The rope guide of a winch is moved to and fro by a screw with a right-hand and a left-hand groove that cross and join at the ends. This part rides in the groove and pushes the carriage.

Heights are from the screw's axis.
- Screw: hardened-and-tempered steel, 20 mm across, grooves 2.5 mm wide down to 15 mm diameter, lead 16 mm, 8 rpm.
- The part must keep to its groove across every crossing, and swing by about 32 degrees into the other groove at each end.
- Carriage: a round 11 mm hole, square to the screw's axis and pointing at it. An adjustable plug closes it at height 17.1.
- Push: about 300 N, from the carriage's friction.
- Wear should fall on this part, not on the screw.
- 300 a year, plus spares.

It has to swivel, push and wear first, so it is a round phosphor bronze body with a boat-shaped blade below, turned from bar and then milled.

The body is 10.95 mm across and turns freely in the 11 mm hole. It reaches from 10.2 mm, just clear of the screw, to 17 mm, which leaves 0.1 mm under the plug.

The blade is 2 mm thick in the middle, for a 2.5 mm groove, and goes down to 7.7 mm, 0.2 mm above the groove's floor. The grooves cross at about 32 degrees, so a groove wall is missing for 2.5/sin 32° = 4.7 mm. The blade is 10.4 mm long and bridges that gap. Its ends taper to 0.8 mm, so that it can swing over where the grooves join.

The blade's root has about 17 mm², so 300 N gives 18 MPa of shear. Bending governs: at worst the push acts at the blade's lower edge, 2.5 mm below the root, and 750 N·mm on a section modulus of 4.4 mm³ gives 170 MPa. Hard-drawn phosphor bronze yields at about 300 MPa or more, so the bar is bought hard-drawn.

The part in CadQuery (millimetres):

```python
"""Pawl."""

import cadquery as cq

SCREW_D = 20
GROOVE_ROOT_D = 15
PAWL_D = 11
PAWL_TOP = 17
PAWL_BLADE = [(5.2, 0.4), (2, 1), (-2, 1), (-5.2, 0.4), (-5.2, -0.4), (-2, -1), (2, -1), (5.2, -0.4)]

BLADE_BOTTOM = GROOVE_ROOT_D / 2 + 0.2
BLADE_TOP = SCREW_D / 2 + 0.2

pawl = (
    cq.Workplane("XY", origin=(0, 0, BLADE_TOP))
    .circle((PAWL_D - 0.05) / 2)
    .extrude(PAWL_TOP - BLADE_TOP)
)
blade = (
    cq.Workplane("XY", origin=(0, 0, BLADE_BOTTOM))
    .polyline(PAWL_BLADE)
    .close()
    .extrude(BLADE_TOP - BLADE_BOTTOM)
)

result = pawl.union(blade)
```
